When a drive wheel of the patrol robot hits a bump, its carrier rises and something has to stop it. That is this part's job, once for each wheel.

It hangs from the flat underside of an aluminium block, 10 mm thick, with a 6.6 hole through it on the part's axis. The carrier's flat top is 49.5 below that face at rest. After 14 of travel it should meet rubber, and after 15 it must be stopped solid. The rubber is a given washer: 24 outside, 11.6 bore, 3 thick.

A coil spring of 20 diameter stands on each side, 42 from the axis. Take 790 N for the hard stop, which is half the robot's weight three times over. The place is damp. 200 a year.

Two heights fix the shape. Rubber at 14 mm of travel means that body and washer together are 49.5 - 14 = 35.5 long, so the body is 32.5. The solid stop comes 1 mm later, so a spigot stands 2 into the 3 mm washer and lets the rubber give 1 before metal meets metal.

The body is 24 across, like the washer, which is then backed over its whole face. That stays well clear of the springs, whose near sides are 32 from the axis. The spigot is 11.5, to centre the washer's 11.6 bore. That is a loose fit, so the washer is glued to the body's end, or it would drop off. At 790 N its end carries 790 / 104 = 7.6 MPa, so aluminium is ample. I turn it from round bar and anodise it against the damp.

The top is tapped M6, 16 deep, for a screw down through the block. The drilled hole ends at 20, well short of the spigot.

CAD program (build123d, mm):

```python
"""Buffer. Hangs under the top block. A stop washer on its end cushions the carrier, and the spigot in the washer is the hard stop."""

from build123d import *

WALL = 3  # the robot's ABS cover, not this part: here it only helps to set the block's height
MIDDLE_Z = 186
GLUE = 0.1
WHEEL_D = 125
BUMP = 14
AXLE_Z = WHEEL_D / 2
GUIDE_D = 12
GUIDE_THREAD = 16
END_BLOCK_H = 10
CARRIER_Z = AXLE_Z - 5
CARRIER_H = 72
STOP_WASHER_D, STOP_WASHER_BORE, STOP_WASHER_T, BUMP_CUSHION = 24, GUIDE_D - 0.4, 3, 1  # at the top the rubber gives 1, and then metal meets metal
ROOF_Z = MIDDLE_Z + WALL
UNDER = (Align.CENTER, Align.CENTER, Align.MAX)


def level(z):
    return Plane.XY.offset(z)


def holes(plane, places, d, depth):
    """Round holes from a face inward."""
    with BuildSketch(plane) as sketch:
        with Locations(*places):
            Circle(d / 2)
    extrude(sketch.sketch, amount=depth, dir=-plane.z_dir, mode=Mode.SUBTRACT)


SPRING_TOP_Z = ROOF_Z - END_BLOCK_H
BUFFER_L, BUFFER_SPIGOT = SPRING_TOP_Z - CARRIER_Z - CARRIER_H - BUMP - STOP_WASHER_T, STOP_WASHER_T - BUMP_CUSHION

with BuildPart() as part:
    Cylinder(STOP_WASHER_D / 2, BUFFER_L, align=UNDER)
    Cylinder((STOP_WASHER_BORE - GLUE) / 2, BUFFER_L + BUFFER_SPIGOT, align=UNDER)
    holes(level(0), [(0, 0)], 6, GUIDE_THREAD)
    holes(level(0), [(0, 0)], 5, GUIDE_THREAD + 4)

result = part.part
```
